Datum: midway between two horizontal rods, x along the line that joins them, y upward.

- Job: one of eight equal resistance elements in series, together 12 ohm ± 10%.
- Duty: 312 W without end in still air at 40 °C; bursts of 37 A for 5 s.
- Rods at x = ±149, in insulating sleeves 16 mm across. The element stands on edge and is clamped there at 4.6 to 5.5 kN between rings of 17 mm bore and at least 25 mm outside. Rod pitch may be 1 mm out.
- Elements follow each other at 20 mm pitch, and air rises between them.
- Stiffeners on both long edges: 3 mm rivets at x = −149, y = ±74; at x = 149, y = ±74, 8 mm washers that must slide 2 mm each way in x.
- Earthed sheet at x = −175, y = 110 and y = −125; keep 5.5 mm from it.
- 8,000 a year.

The element must have 1.5 ohm, plenty of surface, and enough metal to soak up a burst. I cut a meander from 1 mm iron-chromium-aluminium sheet, 330 × 160 mm. 39 slots leave 38 tracks, 5 mm wide and about 6 m long in all: 1.25 × 6/5 = 1.5 ohm.

The tracks offer some 720 cm², so they run at 0.43 W/cm². They weigh about 220 g, and a burst at the lowest resistance, 37² × 1.35 × 5 = 9.2 kJ, warms them by roughly 90 K.

8,000 a year pays for a progressive die. All slots of the meander are 2 mm wide, so one punch size serves, and their round ends avoid a sharp corner where the current turns.

The ends stay solid for 31 mm, as lands for the clamping rings. One eye is a 17 mm circle. The other is 19 mm long, for the spread in rod pitch; growth by heat is taken up by the meander itself, which gives like a spring. Slots of 12 × 8.3 mm let the stiffeners' washers slide.

The part in CadQuery (millimetres):

```python
"""Grid."""

import cadquery as cq

SIDES = (-1, 1)
ROD_PITCH = 298
GRID_L, GRID_W, GRID_T, GRID_R = 330, 160, 1, 2
TRACK, SLOT_W, SLOTS = 5, 2, 39
GRID_SLOTS = [((i - SLOTS // 2) * (TRACK + SLOT_W), (-1) ** i * TRACK) for i in range(SLOTS)]
EYE_D, EYE_SLOT = 17, 19  # one eye is slotted for the spread of the rod pitch; the meander takes up its own growth
MICA_W = 18
EDGE_GAP = 3
RIVET_HOLE = 3.2
WASHER_SLOT = (12, 8.3)
RIVETS_X, RIVET_Y = [s * ROD_PITCH / 2 for s in SIDES], GRID_W / 2 + EDGE_GAP - MICA_W / 2

# open to each long edge in turn
slots = (
    cq.Workplane("XY")
    .pushPoints(GRID_SLOTS)
    .slot2D(GRID_W, SLOT_W, 90)
    .extrude(GRID_T, both=True)
)

holes = (
    cq.Workplane("XY")
    .pushPoints([(-ROD_PITCH / 2, 0)])
    .circle(EYE_D / 2)
    .extrude(GRID_T, both=True)
    .pushPoints([(ROD_PITCH / 2, 0)])
    .slot2D(EYE_SLOT, EYE_D)
    .extrude(GRID_T, both=True)
    .pushPoints([(RIVETS_X[0], s * RIVET_Y) for s in SIDES])
    .circle(RIVET_HOLE / 2)
    .extrude(GRID_T, both=True)
    .pushPoints([(RIVETS_X[1], s * RIVET_Y) for s in SIDES])
    .slot2D(*WASHER_SLOT)
    .extrude(GRID_T, both=True)
)

grid = (
    cq.Workplane("XY")
    .box(GRID_L, GRID_W, GRID_T)
    .edges("|Z")
    .fillet(GRID_R)
    .cut(slots)
    .cut(holes)
)

result = grid
```
